When the sample cup is flushed, fuel spills into a ring-shaped moat round it. We need a suction tube that empties the moat through the chamber wall.

Measure from the cell's axis and the mirror's face. The moat's floor is at z = 3, and in it is a sump 4 mm across at radius 17, with its floor at z = 1.9. In the same direction a port leaves horizontally at z = 8.3. Mirror, moat and sump ride on the cooler, whose tolerance shifts them up to 0.5 mm up or down against the port. The chamber's bore is 46 mm and its wall ends at radius 38. A ferrule union for 1.6 mm tube is screwed in from outside, and needs the tube to reach radius 44. The tube goes in from inside the chamber.

It sees petrol, diesel and jet fuel, cold, under light pump suction. Quantity: 100 a year.

One bent tube does the job with no joint inside the chamber. Stainless 316 stands the fuels and gives the ferrule a firm wall to grip. The tube is 1.6 mm outside with a 0.8 mm bore.

The inlet leg stands at radius 17 and ends 0.6 mm above the sump floor. The ring of opening under it is π × 0.8 × 0.6 = 1.5 mm², three times the bore's 0.5 mm², so at nominal height the gap does not throttle the flow. The leg has 1.2 mm of room all round in the sump.

The cooler's tolerance moves the gap between 0.1 and 1.1 mm. At 1.1 the mouth is level with the moat's floor, so the moat still empties. At 0.1 the ring is only 0.25 mm², half the bore, but it is also only 0.4 mm long. In laminar flow its drag compares with that of the 31.5 mm tube as 6 × ln 2 / 0.1³ = 4200 to 128 × 31.5 / 0.8⁴ = 9800, so it adds about 0.4 of the tube's own drag and does not choke the flow. A leg 0.1 mm too long could stand on the floor and shut its mouth, though. Its end is therefore ground to a gauge after bending, 5.7 to 5.8 mm below the port's axis; at worst this leaves 0.1 mm of fuel on the moat's floor.

A single 90° bend of 3 mm radius turns it into the port's axis. The bend finishes at radius 20, leaving 3 mm of straight tube before the wall, and the straight run continues to radius 44.

The model, in CadQuery:

```python
"""Moat drain. The origin is on the cell's axis at the port's height, 8.3 above the mirror's face; x points out along the port."""

import cadquery as cq

SHEET = 1.5
FOOT_H = 8
FLOOR = FOOT_H + SHEET
PILLAR_H = 70
INSULATOR_H = 20
SINK_H = 16
CELL_PLATE_T = 5
SINK_Z = FLOOR + CELL_PLATE_T + PILLAR_H + INSULATOR_H
COOLER_Z, COOLER_TIERS = SINK_Z + SINK_H, [(40, 4.2), (30, 4), (20, 4)]
CUP_Z = COOLER_Z + sum(h for _, h in COOLER_TIERS)
CUP_H = 4
MIRROR_Z = CUP_Z + CUP_H
CHAMBER_FLOOR_T = 3
PORT_Z, LINE_D = MIRROR_Z + 8.3, 1.6
DRAIN_GAP, DRAIN_R, DRAIN_WALL, DRAIN_END, MOAT_DRAIN_R, SUMP = 0.6, 3, 0.4, 44, 17, (4, 1.1)

DRAIN_Z = MIRROR_Z + CHAMBER_FLOOR_T - SUMP[1] + DRAIN_GAP - PORT_Z

MOAT_DRAIN_PATH = (
    cq.Workplane("XZ")
    .moveTo(MOAT_DRAIN_R, DRAIN_Z)
    .lineTo(MOAT_DRAIN_R, -DRAIN_R)
    .tangentArcPoint((DRAIN_R, DRAIN_R))
    .lineTo(DRAIN_END, 0)
)

result = (
    cq.Workplane("XY", origin=(MOAT_DRAIN_R, 0, DRAIN_Z))
    .circle(LINE_D / 2)
    .circle(LINE_D / 2 - DRAIN_WALL)
    .sweep(MOAT_DRAIN_PATH)
)
```
